- Job: floor and both sides of the hull of a wheeled robot of 122 kg with its payload; everything else hangs on it.
- Datum: middle of the floor's underside; x along, y across, z up.
- Four bearing housings: 64 mm spigots at x ±190, z 65, flanges seated outside at y ±191, four M8 each on an 84 mm circle at 45°. Plates welded inside back them up.
- Separate end walls, outer faces at x ±267, each 2 mm thick.
- Lid gasket at z 279; M5 rivet nuts (7 mm holes) at x 0 and ±215, y ±178.
- Fans inside both sides: 60 mm square, screws on a 50 mm square, centre x 0, z 233.
- Fender nuts, M5 clinch (6.4 mm holes): x ±129 and ±239, z 258, both sides.
- A key must reach adjusting screws from above at (-69, -172) and (69, 172).
- Loads: 630 N sideways at a wheel's contact, 150 mm below its axle; 490 N on the lid.
- Outdoors, rain and splashes. 200 a year.

One folded sheet gives floor, sides and top rims without a seam along the sides' lower edges, where water stands. I use 2 mm S235, laser cut and bent four times at 2 mm inside radius, then welded to its neighbours and powder coated. No dedicated tool is needed for 200 a year.

The section is 382 mm wide and 279 mm high. It is 530 mm long, so that the two end walls bring it to 534. The rims turn in by 26 mm: they stiffen the open top, carry the gasket and take six rivet nuts.

A wheel's side force puts 630 x 0.15 = 95 N m on its housing. The backing plates share that, so the sheet can stay at 2 mm. The housing holes are 64.5 mm, a quarter millimetre clear all round.

Each side has 67 vent holes of 3.4 mm in front of its fan. Ten 4 mm holes drain the floor, and two 8 mm holes in the rims let the key through.

CAD program (FreeCAD, mm):

```python
"""Hull tub. Floor, side walls and their rims. Origin: under the middle of the floor."""

import math
import FreeCAD as App
import Part
from FreeCAD import Vector

WHEELBASE = 380
TYRE_R = 150
SHEET, SHEET_R = 2, 2
HULL_L, HULL_W = 534, 382
HULL_BOTTOM, HULL_TOP = 85, 364
HULL_H = HULL_TOP - HULL_BOTTOM
WALL_OUT = HULL_W / 2
RIM = 26  # flange under the lid
DRAIN_D, DRAIN_X, DRAIN_Y = 4, (-240, -140, 0, 140, 240), 160  # two in each bay of the floor
VENT_Z, VENT_HOLE, VENT_STEP, VENT_RINGS = 318, 3.4, 6.5, (1, 6, 14, 20, 26)
CLEAR = {3: 3.4, 4: 4.5, 5: 5.5, 6: 6.6, 8: 9}  # clearance holes
CLINCH = {4: (5.4, 7.9, 2), 5: (6.4, 8.7, 2), 6: (8.7, 11, 4)}  # shank, body, height
RIVET_HOLE = 7
LID_SCREWS = [(x, s * 178) for x in (-215, 0, 215) for s in (-1, 1)] + [(s * 259, y) for s in (-1, 1) for y in (-98, 98)]
STRIP_X = 184
STRIP_PITCH = 110
STRIP_SCREW_Z = 343
HOUSING_HOLE = 64.5
HOUSING_PCD = 84
IDLER_X = -82
JACK_X = 13
JACK_OUT = 172
JACK_KEY_HOLE = 8
FAN_PITCH = 50


def rounded_bar(length, width, z0, z1, r):
    """A bar along x, centred on x and y, with its long edges rounded."""
    bar = Part.makeBox(length, width, z1 - z0, Vector(-length / 2, -width / 2, z0))
    return bar.makeFillet(r, [e for e in bar.Edges if e.BoundBox.XLength > length / 2])


def polar(r, degrees):
    return r * math.cos(math.radians(degrees)), r * math.sin(math.radians(degrees))


def square(pcd):
    """Four places on a circle, at 45 degrees."""
    return [polar(pcd / 2, 45 + 90 * k) for k in range(4)]


def grid(length, width):
    return [(i * length / 2, j * width / 2) for i in (-1, 1) for j in (-1, 1)]


def both_ends(places):
    """The places, and the same turned half round."""
    return [(s * x, s * y) for s in (1, -1) for x, y in places]


def cross_hole(x, z, d):
    """A cutter through both side walls."""
    return Part.makeCylinder(d / 2, 2 * HULL_W, Vector(x, -HULL_W, z), Vector(0, 1, 0))


def sheet_hole(x, y, z, d):
    """A cutter through a level sheet with its underside at z."""
    return Part.makeCylinder(d / 2, 3 * SHEET, Vector(x, y, z - SHEET))


JACKS = both_ends([(IDLER_X + JACK_X, -JACK_OUT)])

axle = TYRE_R - HULL_BOTTOM
length = HULL_L - 2 * SHEET

# bent sheet, open between the rims
tub = rounded_bar(length, HULL_W, 0, HULL_H, SHEET_R + SHEET)
tub = tub.cut(rounded_bar(length + 20, HULL_W - 2 * SHEET, SHEET, HULL_H - SHEET, SHEET_R))
opening = HULL_W - 2 * RIM
tub = tub.cut(Part.makeBox(length + 20, opening, HULL_H, Vector(-length / 2 - 10, -opening / 2, HULL_H / 2)))

holes = []
for x in (-WHEELBASE / 2, WHEELBASE / 2):
    holes.append(cross_hole(x, axle, HOUSING_HOLE))
    holes += [cross_hole(x + u, axle + v, CLEAR[8]) for u, v in square(HOUSING_PCD)]

vent = VENT_Z - HULL_BOTTOM
for ring, count in enumerate(VENT_RINGS):
    for k in range(count):
        u, v = polar(ring * VENT_STEP, 360 * k / count)
        holes.append(cross_hole(u, vent + v, VENT_HOLE))
holes += [cross_hole(u, vent + v, CLEAR[4]) for u, v in grid(FAN_PITCH, FAN_PITCH)]

for x in (-STRIP_X, STRIP_X):
    for s in (-1, 1):
        holes.append(cross_hole(x + s * STRIP_PITCH / 2, STRIP_SCREW_Z - HULL_BOTTOM, CLINCH[5][0]))

holes += [sheet_hole(x, y, HULL_H - SHEET, RIVET_HOLE) for x, y in LID_SCREWS if abs(y) > WALL_OUT - RIM]
holes += [sheet_hole(x, y, HULL_H - SHEET, JACK_KEY_HOLE) for x, y in JACKS]  # the key's way to the jack screws, under the gasket
holes += [sheet_hole(x, s * DRAIN_Y, 0, DRAIN_D) for x in DRAIN_X for s in (-1, 1)]

result = tub.cut(holes)
Part.show(result)
```
